The upper front corners of a refrigerator cabinet are 0.6 mm sheet with foam behind. Each needs a buried reinforcement: the right one for the door's hinge, the left one for the lock's catch. Distances are from the cabinet's centreline, and heights from the line of screws.
- M5 screws at 236, 248 and 283 mm, all on that line. The hinge uses all three, the catch the first two.
- On the right, a cable tube of 8 mm outside diameter passes at 262 mm.
- Two sheets meet at 270 mm, and the piece has to bridge them.
- Worst load: a 60 N pull on the locked handle levers about 200 N forward onto the catch, at 222 mm. The catch's foot bears on the sheet out to 255 mm.
- Room: out to 297 mm, 34 mm above the line and 37 mm below.
- The same piece must fit left and right. We need 24,000 a year.

A 0.6 mm sheet gives an M5 screw less than one turn of thread, so the thread has to be in something thicker behind it. This is a flat S235 blank, 70 × 50 × 5 mm, stamped, then drilled and tapped.

The catch sets the worst pull. It pries about the end of its foot, so the nearer screw sees up to 200 × (255 − 222) / (255 − 236) ≈ 350 N. Five millimetres of steel gives that screw six turns.

The blank runs from 224 to 294 mm. It crosses the seam at 270 mm and leaves at least 11 mm beyond the outer screws' centres, which bears on the back of the sheet when they pull.

An 8.5 mm hole lets the cable tube through. All holes lie on the blank's middle line, so half a turn makes a right-hand piece a left-hand one.

The model, in FreeCAD:

```python
"""Upper backing."""

import FreeCAD as App
import Part
from FreeCAD import Vector

BACKING_T = 5
SLEEVE_D = 8
UPPER_XS = (236, 248, 283)
CONDUIT_X = 262

tapped = True

x0, x1 = UPPER_XS[0] - 12, UPPER_XS[2] + 11
part = Part.makeBox(x1 - x0, BACKING_T, 50, Vector(x0, 0, -25))
corners = [e for e in part.Edges if abs(e.BoundBox.YLength - BACKING_T) < 0.01]
part = part.makeFillet(3, corners)

if tapped:
    holes = [Part.makeCylinder(5 / 2, BACKING_T, Vector(x, 0, 0), Vector(0, 1, 0)) for x in UPPER_XS]
    holes.append(Part.makeCylinder((SLEEVE_D + 0.5) / 2, BACKING_T, Vector(CONDUIT_X, 0, 0), Vector(0, 1, 0)))
    part = part.cut(holes)

result = part
Part.show(result)
```
